An underwater robot's pump throws about 27 m³/h of sea water upward, and needs a duct round its impeller. Taking the top of a 68 mm round mounting plate as zero, on the impeller's axis, the impeller is 81 mm across with its blades from 20 to 33 mm up; the plate has M4 holes on a 25.5 mm radius at 0°, 90° and 180°, and a cable rises 60 mm from the axis at 270° in a boot of 8 mm radius. Water comes in from all round, below the blades, and a removable guard with an 89.6 mm bore lands on the duct's top edge at 42.3 mm, locks by a 16° turn on slots in its skirt at 90°, 210° and 330°, 35.2 to 39 mm up, and has to click there. We build 200 a year.

Legs, lugs and click ribs on one thin ring would need slides in a mould, and 200 a year won't pay for them. Sintered PA12 makes it in one piece. It is built upright, so that the bore stays round.

The bore is 84 mm, which leaves 1.5 mm round the blades: close enough to limit leakage, and wide enough for print tolerance. The ring runs from 18.5 to 42.3 mm, so it covers the whole blade height. Its lower edge is flared by 2 mm to ease the water in.

Three legs, 10 mm wide, lean out from the plate to the ring and leave the space between them open as the inlet. None stands at 270°, where the cable rises. The lower lip's 47 mm radius stays 5 mm from the boot.

The wall is 2.5 mm. Three lugs, 3 mm high, hold the guard down, and three round ribs standing 1.1 mm proud give the click.

CAD program (build123d, mm):

```python
"""Outlet duct. Its feet stand on z = 0, the top of the round mounting plate."""

import math
from build123d import *

CUT = Mode.SUBTRACT
CLEAR = {3: 3.4, 4: 4.5, 5: 5.5}  # ISO 273 medium
SHELL_T = 2.5
LEDGE_Z = 148
COLLAR_Z = 301
DECK_Z = LEDGE_Z - SHELL_T
BRIDGE_T = 5
BRIDGE_Z = DECK_Z + BRIDGE_T
PUMP_D = 68
PUMP_L = 101
PUMP_HEAD_LIP = 3
PUMP_Z = BRIDGE_Z + PUMP_L + PUMP_HEAD_LIP
DUCT_R, DUCT_T, DUCT_LOW, DUCT_HIGH = 42, 2.5, 278, COLLAR_Z + 0.8
DUCT_FOOT_R, DUCT_FOOT_T, DUCT_LEGS = 25.5, 4, (0, 90, 180)
LATCH_Z = 295
LATCH_H = 3
LATCH_AT = 90
LATCH_ARC = 8
DETENT_AT = 140
DETENT_R = 4
DETENT_H = 1.1
ANCHOR_T = 5
ANCHOR_Z = PUMP_Z + ANCHOR_T


def sin(angle):
    return math.sin(math.radians(angle))


def cos(angle):
    return math.cos(math.radians(angle))


def polar(r, angle):
    return r * cos(angle), r * sin(angle)


DUCT_FEET = [polar(DUCT_FOOT_R, a) for a in DUCT_LEGS]


def outline(points, plane=Plane.XZ):
    """A closed outline; on XZ, the half section of a round piece as (radius, height)."""
    with BuildSketch(plane) as sketch:
        with BuildLine():
            Polyline(*points, close=True)
        make_face()
    return sketch.sketch


def sector(r0, r1, z0, z1, start, arc):
    with BuildPart() as part:
        revolve(outline([(r0, z0), (r1, z0), (r1, z1), (r0, z1)], Plane.XZ.rotated((0, 0, start))), Axis.Z, arc)
    return part.part


def detents(z, play=0):
    """Three low round ribs on the duct"""
    with BuildSketch(Plane.XY.offset(z)) as sketch:
        with PolarLocations(DUCT_R + DUCT_T + DETENT_H - DETENT_R, 3, DETENT_AT):
            Circle(DETENT_R + play)
        Circle(DUCT_R + DUCT_T - 1, mode=CUT)
    return sketch.sketch


r, low, high, latch = DUCT_R + DUCT_T, DUCT_LOW - ANCHOR_Z, DUCT_HIGH - ANCHOR_Z, LATCH_Z - ANCHOR_Z
with BuildPart() as leg:
    extrude(outline([(DUCT_FOOT_R - 5, 0), (PUMP_D / 2, 0), (r + 2, low - 2), (r + 2, low + 1), (DUCT_R + 1.5, low + 1), (DUCT_FOOT_R + 5, DUCT_FOOT_T),
                     (DUCT_FOOT_R - 5, DUCT_FOOT_T)]), 5, both=True)
with BuildPart() as part:
    revolve(outline([(DUCT_R, high), (DUCT_R, low + 3), (DUCT_R + 2, low), (r + 2.5, low), (r + 2.5, low + 1.5), (r, low + 5), (r, high - 0.5),
                     (r - 0.5, high)]), Axis.Z)
    with Locations([Rot(0, 0, a) for a in DUCT_LEGS]):
        add(leg.part)
    with Locations(DUCT_FEET):
        Hole(CLEAR[4] / 2)
    with PolarLocations(0, 3):
        add(sector(r - 1, r + DUCT_T, latch, latch + LATCH_H, LATCH_AT, LATCH_ARC))
    extrude(detents(latch - 4), LATCH_H + 5)

result = part.part
```
